- Holds at least 7.5 litres of disinfectant above a robot's mist chamber and feeds it by gravity.
- Datum: centre of the shelf it stands on; +y is forward. The shelf is 190 mm long in y. Two slots in it, 30 mm wide at x ±98, run from y 55 out through its front edge and let the fittings underneath pass.
- A 50 mm mist pipe rises through the centre and must not be touched.
- Two straps, 25 mm wide at y ±42, pass over it: 253 mm between their legs, underside at z 173, with 9 mm sponge pads to be squeezed by about a third.
- The housing leaves y -128 to 136.
- Fittings on top: filler neck, 36 mm, at (0, 86); level gauge, 28 mm, at (-70, -85). Underneath: outlet and drain cock, 12 mm each, at (±98, 70).
- The robot brakes at 2 m/s².
- 300 a year.

The pipe through the middle makes this a closed ring, which a simple mould can't release in one piece. Rotation moulding can: the tank comes out hollow and seamless, and at 300 a year the mould is modest. HDPE suits the process and the liquid, and fittings can be welded to it.

The body is 250 x 250 x 167 mm with 4 mm walls. It slips between the strap legs with 1.5 mm a side, and leaves 6 mm for the 9 mm pads. Inside it holds 8.6 litres.

The tunnel is 58 mm across at half height, so 4 mm clear of the pipe, and widens 2 degrees toward both ends. The tank shrinks onto the mould's two cores there and must still come off. The tunnel also breaks up sloshing when the robot brakes.

Edges are rounded 14 mm and upright corners 30 mm, so that the wall stays even. The four holes are cut afterwards.

CAD program (build123d, mm):

```python
"""Tank."""

from math import radians, tan
from build123d import *

CUT = Mode.SUBTRACT
TANK_W, TANK_H, TANK_R, TANK_EDGE, TANK_WALL = 250, 167, 30, 14, 4  # holds 8.6 litres, and the chamber 1.4
TUNNEL_D, TUNNEL_DRAFT = 58, 2  # at the parting; the tank shrinks onto these two cores
FILLER_AT, FILLER_HOLE, GAUGE_AT, GAUGE_HOLE = (0, 86), 36, (-70, -85), 28
FEED_Y = 70
FEED_HOLE = 12
OUTLET_AT = (98, FEED_Y)
TANK_COCK_AT = (-OUTLET_AT[0], FEED_Y)


def at(spots, z=0, about=(0, 0)):
    return Locations(*[(about[0] + x, about[1] + y, z) for x, y in spots])


def rounded(w, l, r, x=0, y=0):
    with BuildSketch() as outline:
        with Locations((x, y)):
            RectangleRounded(w, l, r)
    return outline.sketch


def outlined(points, r=0, corners=None):
    """A polygon, with all or the listed corners rounded."""
    with BuildSketch() as outline:
        Polygon(*points, align=None)
        if r:
            fillet([v for v in outline.vertices() if any(abs(v.X - x) + abs(v.Y - y) < 0.01 for x, y in corners or points)], r)
    return outline.sketch


def spun(profile):
    """The solid that a profile of (radius, z) sweeps about z."""
    with BuildPart() as body:
        revolve(Plane.XZ * outlined(profile), Axis.Z)
    return body.part


def tank_body(wall=0):
    waist, mouth = TUNNEL_D / 2 + wall, TUNNEL_D / 2 + wall + (TANK_H / 2 - wall) * tan(radians(TUNNEL_DRAFT))
    with BuildPart() as body:
        extrude(Pos(0, 0, wall) * rounded(TANK_W - 2 * wall, TANK_W - 2 * wall, TANK_R - wall), amount=TANK_H - 2 * wall)
        fillet(body.faces().filter_by(Plane.XY).edges(), TANK_EDGE - wall)
        add(spun([(0, wall), (mouth, wall), (waist, TANK_H / 2), (mouth, TANK_H - wall), (0, TANK_H - wall)]), mode=CUT)  # the duct's tunnel is the baffle too
        fillet(body.edges().filter_by(GeomType.CIRCLE).filter_by(lambda e: abs(e.radius - mouth) < 0.01), 8 - wall)
    return body.part


with BuildPart() as tank:
    add(tank_body())
    add(tank_body(TANK_WALL), mode=CUT)
    with at([FILLER_AT], TANK_H):
        Hole(FILLER_HOLE / 2, 2 * TANK_WALL)
    with at([GAUGE_AT], TANK_H):
        Hole(GAUGE_HOLE / 2, 2 * TANK_WALL)
    with at([OUTLET_AT, TANK_COCK_AT]):
        Hole(FEED_HOLE / 2, 2 * TANK_WALL)

result = tank.part
```
